- Carries the two live contacts inside a cordless tool's handle, where the battery plugs in from below.
- Datum: the handle's centre line at its mouth; up and forward are plus.
- Handle: ribs at its two sides, 29.4 mm apart, with a slot from +58.9 to +61.6 high, taking a plate up to 22.1 mm fore and aft and 33.3 mm across.
- Contacts: two bent strips, 6 mm wide and 0.8 mm thick, 11 mm to each side. The top of each foot lies at +59. Each has a 3 mm hole 4 mm forward and an upright solder tag 10.3 mm forward.
- Plugging in pushes each blade with about 4 N; unplugging pulls as much.
- The contacts must not twist, or the blades miss the battery's 1.3 mm slots, which flare to 2.9 mm at the mouth.
- 10.8 V, 20 A; warm contacts, so the material must not feed a flame.
- One per tool, 50,000 a year.

Warm live metal calls for a flame-retardant, stiff plastic: PA6-GF30 V0, injection moulded in one pull.

The holder is a plate of 22 x 33 x 2.5 mm, so it drops into the handle's slot with about 0.1 mm of play up and down and is shut in by the second housing half. The flared mouths of the battery's slots lead the blades in.

A 2.5 mm plate is too thin for a tapping screw. Two bosses therefore rise 10 mm from its underside, about 6 mm across, with a tapered pilot hole right through. A 2.9 x 9.5 mm screw holds 8.7 mm deep, ample for a few newtons.

One screw alone would let a contact swing. The solder tag therefore stands in a notch 6.3 mm wide at the plate's front edge, which leaves 0.15 mm on each side of the 6 mm strip. The notches run right through the plate, along the mould's pull, so they need no slides.

The model, in CadQuery:

```python
"""Terminal holder. z runs up the handle and x forward; z = 0 is the plate's underside, 59 mm above the handle's mouth."""

import cadquery as cq

PILOT_D = 2.3
TERMINAL_X = -5.4
TERMINAL_YS = (11, -11)
HOLDER = (22, 33)
HOLDER_T = 2.5
HOLDER_BOSS = 10
CONTACT_W = 6
CONTACT_SCREW = 4
CONTACT_PATH = [(10.3, 7), (10.3, -0.4), (TERMINAL_X, -0.4), (TERMINAL_X, -12)]  # solder tag, foot, blade

plate = cq.Sketch().rect(*HOLDER).vertices().fillet(1.5)
screws = cq.Workplane("XY").pushPoints([(CONTACT_SCREW, y) for y in TERMINAL_YS])
bosses = screws.eachpoint(cq.Solid.makeCone(3.05, 2.9, HOLDER_BOSS))
pilots = screws.eachpoint(cq.Solid.makeCone(PILOT_D / 2 + 0.1, PILOT_D / 2 - 0.1, HOLDER_BOSS))

# the notch keeps the contact from turning
notches = (
    cq.Workplane("XY")
    .pushPoints([(CONTACT_PATH[0][0], y) for y in TERMINAL_YS])
    .box(2.6, CONTACT_W + 0.3, HOLDER_T, centered=(True, True, False))
)

result = (
    cq.Workplane("XY")
    .placeSketch(plate)
    .extrude(HOLDER_T, taper=1)
    .union(bosses)
    .cut(pilots)
    .cut(notches)
)
```
